- Couples the last joint of a robot finger to the joint before it, so that the tip curls without a motor.
- Datum: the middle joint's axis, finger straight; y to the back, z to the tip.
- One end turns on a 2.01 mm pin at (2.8, 3), fixed in the first segment. The other turns on a 2.01 mm pin in the tip, at (−4.8, 26.4).
- The slots in the middle segment and the tip are 1.8 mm wide.
- Tension: up to about 265 N in a tight fist. Greased pins, swinging slowly, dry rooms.
- 600 a year. Play at the pins shows at the fingertip.

Nothing stands between the two pins, so a straight flat link does the job. The distance is √(7.6² + 23.4²) = 24.6 mm.

The 1.8 mm slots set the thickness: 1.5 mm sheet leaves 0.15 mm on each side. I laser-cut the outline and ream the two holes afterwards, since a cut edge is too rough and too loose for a joint whose play shows at the tip. At 2.04 mm the holes leave 0.03 mm on the pins, with no room or need for bushes.

The eyes have a radius of 1.9 mm. Beside the hole 2 × 0.88 × 1.5 = 2.6 mm² remains, so 265 N makes 100 MPa. The waist is 2.2 mm wide and sees 80 MPa. The stress is low, so I choose 301 spring steel for its hard bearing surface against the pins and because it doesn't rust. The waist runs into the eyes with 1 mm radii.

The model, in build123d:

```python
"""Second link. The origin is on the axis of the pin in the first segment, halfway through the sheet; x runs to the pin in the tip, z across the finger."""

import math
from build123d import *

LENGTHS = {"finger": (46.5, 25, 25), "little": (41.5, 21.5, 22), "thumb": (36, 0, 27.5)}  # joint to joint to tip
PIN_D = 2
PIN_RUN = 0.04
SECOND_ANCHOR = (2.8, 3)
TIP_EYE = (-4.8, 1.4)
LINK_T, LINK_EYE, LINK_WAIST = 1.5, 1.9, 1.1


def plus(a, b):
    return a[0] + b[0], a[1] + b[1]


def chained(corners):
    """A face from corners (start, middle, end), joined by straight lines; a sharp corner has no middle."""
    edges = []
    for (start, middle, end), following in zip(corners, corners[1:] + corners[:1]):
        if middle:
            edges.append(Edge.make_three_point_arc(start, middle, end))
        if math.dist(end, following[0]) > 1e-6:
            edges.append(Edge.make_line(end, following[0]))
    face = Face(Wire(edges))
    return face if face.normal_at().Z > 0 else -face


def outline(*points):
    """A polygon; a third number rounds that corner."""
    corners = []
    for before, here, after in zip(points[-1:] + points[:-1], points, points[1:] + points[:1]):
        at, radius = Vector(here[:2]), here[2] if len(here) > 2 else 0
        a, b = (Vector(before[:2]) - at).normalized(), (Vector(after[:2]) - at).normalized()
        half = math.acos(a.dot(b)) / 2
        spots = (at + a * radius / math.tan(half), at + (a + b).normalized() * radius * (1 / math.sin(half) - 1), at + b * radius / math.tan(half)) if radius else (at, None, at)
        corners.append(tuple(p if p is None else (p.X, p.Y) for p in spots))
    return chained(corners)


def second_span(kind):
    return math.dist(SECOND_ANCHOR, plus((0, LENGTHS[kind][1]), TIP_EYE))


length = second_span("finger")
bow = 0
crest = None
eye = LINK_EYE
pin_d = PIN_D

with BuildPart() as part:
    with BuildSketch() as plan:
        with Locations((0, 0), (length, 0)):
            Circle(eye)
        stations = [(0, 0), *((x, -bow) for x in crest[:2]), *((x, 0) for x in crest[2:]), (length, 0)] if bow else [(0, 0), (length, 0)]
        add(outline(*((x, y - LINK_WAIST) for x, y in stations), *((x, y + LINK_WAIST) for x, y in stations[::-1])))
        fillet([v for v in plan.vertices() if any(abs(math.dist((v.X, v.Y), (x, 0)) - eye) < 1e-6 and abs(v.Y) > 0.05 for x in (0, length))], 1)
        with Locations((0, 0), (length, 0)):
            Circle((pin_d + PIN_RUN) / 2, mode=Mode.SUBTRACT)
    extrude(amount=LINK_T / 2, both=True)

result = part.part
```
